Please design the part that joins a humanoid's waist to its two hips. The datum is the common hip axis at the robot's midplane.

- Waist: a neck, 92 mm across, stands 102 mm above the axis. It has a 24 mm pilot, 3 mm long, and is held by six M5 screws from below on a 52 mm circle, one of them straight ahead of its middle. The leg cables come down its middle.
- Hips: on each side a round housing, 137 mm outside and 115 mm inside, ends 56 mm from the midplane. Six M4 screws on a 127 mm circle come from outside, two of them level with the axis. Its drive, 91 mm across here, goes in from outside and ends 5 mm from the midplane.
- Covers: two M3 screws from each side, 24 mm ahead of and behind the axis, 80 mm above it.
- Inertial sensor: at the front, two M3 screws 32 mm apart.

Each hip drive peaks at 300 N m. A stumble on one foot puts 220 N m of sideways bending into that side, 51 mm from the midplane. Twenty a year.

The two drives nearly meet in the middle, so the space between the hips must stay open. That makes the part an upturned U: a 14 mm bridge under the waist and a 10 mm cheek at each hip.

Each cheek has a 96 mm bore, which passes the 91 mm drive with 2.5 mm all round. A raised ring, 2 mm high and 114.85 mm across, centres the housing's 115 mm bore. The M4 threads run through the full 10 mm.

The weakest place is the cheek at the cover threads: 86 mm of metal, 10 thick. The stumble gives 220,000 / 1,433 mm³ = 154 MPa there. That is comfortable in 7075-T6, and an 8 mm radius eases the inner corner.

The bridge is 92 mm deep, so the whole neck rests on it. The sensor screws to its front edge. At 20 a year I mill it from one block in five set-ups; there are no joints to loosen under walking loads.

The model, in CadQuery:

```python
"""Pelvis frame. A bridge under the waist; each cheek carries a hip housing.

z = 0 lies at the robot's soles, so the hip axis is at z = 945; x points to the robot's left, y to its back.
"""

import math
import cadquery as cq

ANKLE_Z, SHIN, THIGH = 130, 385, 430
HIP_Z = ANKLE_Z + SHIN + THIGH
M3_PITCH, M5_HOLE = 0.5, 5.5
TUBE = 19
D25_OUT_PCD = 52
D32_D = 114
BOLTS = 6
FIRST_BOLT = 30
LOOSE = 0.15
LEAD_IN = 0.5
CHEEK_X, CHEEK_R, CHEEK_BORE, PELVIS_TOP, PELVIS_T, PELVIS_HALF = (46, 56), 68.5, 96, 1047, 14, 46
HIP_CUP_PCD = 127


def tangent(point, d, side, centre=(0, 0)):
    """Where a line from the point touches a circle; side 1 lies anticlockwise of the point."""
    u, v = point[0] - centre[0], point[1] - centre[1]
    turn = math.atan2(v, u) + side * math.acos(d / 2 / math.hypot(u, v))
    return (centre[0] + d / 2 * math.cos(turn), centre[1] + d / 2 * math.sin(turn))


def hub_d(tube):
    """The diameter of the neck's pilot, on which the bridge is centred."""
    return tube + 5


inner, outer = CHEEK_X
wall = outer - inner
shoulder = PELVIS_TOP - PELVIS_T - 6
a = tangent((-PELVIS_HALF, shoulder), 2 * CHEEK_R, 1, (0, HIP_Z))
b = tangent((PELVIS_HALF, shoulder), 2 * CHEEK_R, -1, (0, HIP_Z))

# The cheeks' outline, right across the pelvis
frame = (
    cq.Workplane("YZ", origin=(-outer, 0, 0))
    .moveTo(*b)
    .lineTo(PELVIS_HALF, shoulder)
    .lineTo(PELVIS_HALF, PELVIS_TOP)
    .lineTo(-PELVIS_HALF, PELVIS_TOP)
    .lineTo(-PELVIS_HALF, shoulder)
    .lineTo(*a)
    .threePointArc((0, HIP_Z - CHEEK_R), b)
    .close()
    .extrude(2 * outer)
    .edges("|X")
    .edges(cq.selectors.BoxSelector((-99, -99, shoulder - 1), (99, 99, shoulder + 1)))
    .fillet(20)
)

# Hip spigots, then the space between the cheeks
spigot_x = outer + 2
hip = cq.Workplane("YZ", origin=(-spigot_x, 0, HIP_Z))
frame = frame.union(hip.circle((D32_D + 1 - LOOSE) / 2).extrude(2 * spigot_x))
gap = (
    cq.Workplane("XY")
    .box(2 * inner, 198, PELVIS_TOP - PELVIS_T, centered=(True, True, False))
    .edges("|Y and >Z")
    .fillet(8)
)
frame = frame.cut(gap)

# Hip bores and the tapped holes round them
frame = frame.cut(hip.circle(CHEEK_BORE / 2).extrude(2 * spigot_x))
frame = frame.cut(
    hip.polarArray(HIP_CUP_PCD / 2, 90 + FIRST_BOLT, 360, BOLTS).circle(4 / 2).extrude(2 * spigot_x)
)

# The neck's pilot bore, with its lead-in, and its bolts
pilot = hub_d(TUBE) / 2
frame = frame.cut(
    cq.Workplane("XZ", origin=(0, 0, PELVIS_TOP))
    .polyline([(0, 0), (pilot + LEAD_IN, 0), (pilot, -LEAD_IN), (pilot, -PELVIS_T), (0, -PELVIS_T)])
    .close()
    .revolve(360, (0, 0, 0), (0, 1, 0))
)
frame = frame.cut(
    cq.Workplane("XY", origin=(0, 0, PELVIS_TOP))
    .polarArray(D25_OUT_PCD / 2, FIRST_BOLT, 360, BOLTS)
    .circle(M5_HOLE / 2)
    .extrude(-PELVIS_T)
)

# Cover screws in the cheeks
for x in (-outer, inner):
    frame = frame.cut(
        cq.Workplane("YZ", origin=(x, 0, PELVIS_TOP - 22))
        .pushPoints([(-24, 0), (24, 0)])
        .circle(3 / 2)
        .extrude(wall)
    )

# IMU screws in the front: a blind tapped hole is drilled three pitches deeper
for d, depth in ((3, 6.5), (3 - M3_PITCH, 6.5 + 3 * M3_PITCH)):
    frame = frame.cut(
        cq.Workplane("XZ", origin=(0, -PELVIS_HALF, PELVIS_TOP - PELVIS_T / 2))
        .pushPoints([(-16, 0), (16, 0)])
        .circle(d / 2)
        .extrude(-depth)
    )

result = frame
```
